A window cleaning robot wipes with a plate that floats under its chassis, and the gap between the two must stay closed against 2.8 kPa of suction inside. The plate has a rounded opening of 206.8 x 146.8 mm, with a flat land round it, 3.6 mm wide along the short sides and 4.8 along the long ones; the chassis' flat underside lies 2.4 mm above that land, and the gap varies from 1.4 to 2.9 mm as the plate floats. The seal may push the plate with no more than a few newtons, it lives in water and window cleaner, and 100,000 are needed a year.

A foam ring that still touched at 2.9 mm would be squeezed by half at 1.4 and push hard on the plate. A thin lip bends instead. It points outward, so the room's air presses it on the chassis and the suction itself does the sealing.

The ring's foot is 3 mm wide and 1 mm thick, and is taped to the land. From there the lip leans out to 7.4 mm and tapers toward its edge. Free, it stands 3 mm high: still 0.1 more than the widest gap, and bent by 1.6 at the narrowest.

EPDM bears water and cleaner. It must be a soft grade, 40 Shore A, with a modulus of about 1.7 MPa. The lip is then a leaning strip 0.9 mm thick, 4.7 long and some 720 round, which pushes with about 3.6 N for each millimetre that it is bent: 2 N at the gap of 2.4 mm, and 6 N at 1.4. The common 60 Shore A is twice as stiff, and its 12 N would be too much. The ring is pressed in a two-part mould, whose lower half forms the foot's flat face and the lip's underside. Its inner edge, 207.2 x 149.6 mm with 13 mm corners, stays 0.2 to 1.4 mm back from the plate's opening.

CAD program (CadQuery, mm):

```python
"""Pad seal. Closes the gap between plate and deck. Its lip points outward, so the room's air presses it on the deck."""

import cadquery as cq

FLOOR_Z, DECK_Z = 5, 11  # undersides of the suction floor and of the deck round it
HOOK_T = 2.2  # low-profile hook and loop, mated, with its adhesive
PAD_DROP = 0.5
PLATE_LAND = FLOOR_Z + HOOK_T + 1.4
PAD_SEAL_X, PAD_SEAL_Y, PAD_SEAL_R, PAD_SEAL_BASE, PAD_SEAL_TIP = 103.6, 74.8, 13, 3, 0.7  # its inner edge, the width that is glued, and the height of the lip's end
PAD_SEAL_REACH, PAD_SEAL_H = 7.4, DECK_Z + PAD_DROP + 0.1 - PLATE_LAND  # the lip is drawn free: the deck bends it down, and it stays on the deck through all of the float

# ends of the straight sides
STRAIGHT_X, STRAIGHT_Y = PAD_SEAL_X - PAD_SEAL_R, PAD_SEAL_Y - PAD_SEAL_R

PAD_SEAL_EDGE = (
    cq.Workplane("XY")
    .moveTo(PAD_SEAL_X, -STRAIGHT_Y)
    .lineTo(PAD_SEAL_X, STRAIGHT_Y)
    .tangentArcPoint((-PAD_SEAL_R, PAD_SEAL_R))
    .lineTo(-STRAIGHT_X, PAD_SEAL_Y)
    .tangentArcPoint((-PAD_SEAL_R, -PAD_SEAL_R))
    .lineTo(-PAD_SEAL_X, -STRAIGHT_Y)
    .tangentArcPoint((PAD_SEAL_R, -PAD_SEAL_R))
    .lineTo(STRAIGHT_X, -PAD_SEAL_Y)
    .tangentArcPoint((PAD_SEAL_R, PAD_SEAL_R))
    .close()
)


def along_pad_seal(section):
    """A section of (distance outward, height), swept round the seal's inner edge."""
    return (
        cq.Workplane("XZ", origin=(PAD_SEAL_X, -STRAIGHT_Y, 0))
        .polyline(section)
        .close()
        .sweep(PAD_SEAL_EDGE)
    )


seal = along_pad_seal([(0, 0), (PAD_SEAL_BASE, 0), (PAD_SEAL_REACH, PAD_SEAL_H - PAD_SEAL_TIP), (PAD_SEAL_REACH - 0.5, PAD_SEAL_H), (PAD_SEAL_BASE - 0.1, 1), (0, 1)])

result = seal
```
